Packs 90 to 160 mm long are pushed sideways off a cross belt on to a rack's shelf, and this part carries them over the space between. From the shelf's edge the belt's edge is 165 mm away, and the shelf can shift 2 mm nearer or 3 mm farther. The shelf lies 3 mm below the belt's surface. The only support is the belt frame's side bar, 6 mm thick, centred 150 mm from the shelf's edge with its top 3 mm below the belt. Rows reach 760 mm to each side of the middle and weigh 4.4 kg. Three a year are needed.

Sliding packs must never meet a raised edge. A 2 mm plate on the bar's top lies 1 mm below the belt and 2 mm above the shelf, so each pack steps down twice.

It is 153 mm wide. That leaves 2 mm to the moving belt and 10 mm to the shelf, or 8 mm when the rack stands closest; a 90 mm pack bridges either gap. The length of 1,554 mm covers the rows with 17 mm to spare at each end.

Welded to the bar, the plate overhangs by 137 mm. A whole row at its tip would give 43 N × 137 mm over 1,554 × 2² / 6, about 6 MPa, so it needs no rib or fold. Stainless steel 304 resists water and rubbing. It is a plain laser blank with its corners rounded to 3 mm.

The part in CadQuery (millimetres):

```python
"""Dead plate, drawn about its own middle; x runs across the gap between belt and shelf, y along the row."""

import cadquery as cq

SHELF_HALF = 772
LOAD_EDGE = 95
TABLE_HALF = SHELF_HALF + 5
BELT_W = 250
BELT_OUT = 375

BELT_EDGE = BELT_OUT - BELT_W / 2 - 2  # the plate's edge beside the belt, from the rack's middle; the shelf's edge is at 85
DEAD_PLATE_W = BELT_EDGE - LOAD_EDGE

result = cq.Workplane("XY").box(DEAD_PLATE_W, 2 * TABLE_HALF, 2).edges("|Z").fillet(3)
```
